The core of a floor robot's roller carries either a rubber-bladed brush or a wet fleece, turning at up to 1,050 rpm and passing on as much as 0.45 N·m. Both sleeves are bought: 146 mm long, with an elastic bore of 27.3 mm meant for a 28 mm core, and with two opposite grooves 2 mm wide that reach 14.8 mm from the axis; they are pulled off by hand over one end for washing. End plugs with the bearings will be made to suit the core's bore, the floor loads it with up to 20 N, and two per robot make 4,000 a year.

The shape is the same from end to end, so I extrude it and saw it to 146 mm. Aluminium 6063 stands the mop's water without a coating.

The 28 mm outside stretches the sleeves by 2.5%, which holds them while still letting a hand pull them off. Stretch alone might slip when wet, so two ribs 2 mm wide and 0.8 mm high drive them. At 0.45 N·m each rib carries 0.45 / (2 x 14.4 mm) = 16 N, spread over the whole length. Because the ribs run straight through, the sleeve slides off lengthwise.

The wall is 1 mm. Under 20 N the tube bends less than 0.01 mm, so stiffness asks for no more, and it weighs only 35 g. Tumbling removes the saw burrs that would cut the sleeves.

CAD program (FreeCAD, mm):

```python
"""Roller tube."""

import FreeCAD as App
import Part
from FreeCAD import Vector

SPAN = 164

PLUG_X, TUBE_D, TUBE_WALL, TUBE_RIB = 6.4, 28, 1, (2, 0.8)
TUBE_L = SPAN - 2 * (PLUG_X + 2.6)


def tube_outline(d=TUBE_D):
    """Two ribs drive the brush or the fleece, which is pulled off over the idle end to be washed or changed."""
    width = TUBE_D + 2 * TUBE_RIB[1]
    ribs = Part.makeBox(width, TUBE_RIB[0], TUBE_L, Vector(-width / 2, -TUBE_RIB[0] / 2, 0))
    return Part.makeCylinder(d / 2, TUBE_L).fuse(ribs).removeSplitter()


tube = tube_outline().cut(Part.makeCylinder(TUBE_D / 2 - TUBE_WALL, TUBE_L)).removeSplitter()

result = tube
Part.show(result)
```
